Two of these run left to right under a wheeled assembly bench, one at the front and one at the back, and carry it on its castors. We need 40 a year.

Measure from mid-length. Castor pads, 120 mm long and 80 mm wide, sit underneath at 600 mm each side. Leg pads, 150 x 80 mm, sit on top at 505 mm each side; the front beam has one more, 45 mm left of the middle and 5.2 mm behind the beam's centreline. Cross tubes 101.6 mm square butt against the inner face at 600 mm each side, and a 127 mm square keel passes below the middle. Both ends get caps. All these neighbours are mild steel.

Take the loaded bench as 300 kg, with half of it resting on the middle of one beam: 1,500 N between castors 1,200 mm apart. It is used indoors.

The beam needs flat faces for pads above and below, and little sag over 1,200 mm. Square tube of mild steel gives both, welds readily and only has to be sawn.

I take 101.6 x 101.6 x 3 mm. It matches the cross tubes face to face, and a centred 80 mm pad leaves about 11 mm on each side for its weld. The front beam's middle pad sits 5.2 mm off centre and leaves 5.6 mm behind it, still enough for a 3 mm fillet. The worst moment is 1,500 x 1.2 / 4 = 450 N m. On 37,800 mm³ that is 12 MPa, and the sag is about 0.13 mm, so a thicker wall would only add weight.

The length is 1,330 mm: the castor pads reach 660 mm from the middle, and 5 mm remains beyond them. Since both ends are capped, a 5 mm vent hole lets hot air out during welding. It sits in the underside, a quarter of the way along, clear of keel and pads.

The part in build123d (millimetres):

```python
"""Base beam, along z from its left end, with y up; mid-length is at z = 665."""

from build123d import *

X = Vector(1, 0, 0)
Y = Vector(0, 1, 0)
ORIGIN = (0, 0, 0)
CUT = Mode.SUBTRACT
UPRIGHT = (Align.CENTER, Align.CENTER, Align.MIN)
BASE_W = 1330
BASE_TUBE = 101.6
BASE_WALL = 3
VENT = 5


def facing(way, point=ORIGIN, x_dir=None):
    """A place at point with its z along way."""
    return Plane(origin=point, x_dir=x_dir or (Y if abs(way.X) > 0.9 else X), z_dir=way).location


def boss(d, way, length, *points, mode=Mode.ADD):
    with Locations(*[facing(way, p) for p in points]):
        Cylinder(d / 2, length, align=UPRIGHT, mode=mode)


def hole(d, way, depth, *points):
    boss(d, way, depth, *points, mode=CUT)


def rounded(w, h, r, plane=Plane.XY, at=(0, 0)):
    with BuildSketch(plane) as section:
        with Locations(at):
            RectangleRounded(w, h, r)
    return section.sketch


w = BASE_TUBE
h = BASE_TUBE
wall = BASE_WALL
length = BASE_W
holes = [(VENT, Y, [(0, -BASE_TUBE / 2, BASE_W / 4)])]

with BuildPart() as part:
    extrude(rounded(w, h, wall + 1), length)
    extrude(rounded(w - 2 * wall, h - 2 * wall, 1), length, mode=CUT)
    for d, way, points in holes:
        hole(d, way, wall, *points)

result = part.part
```
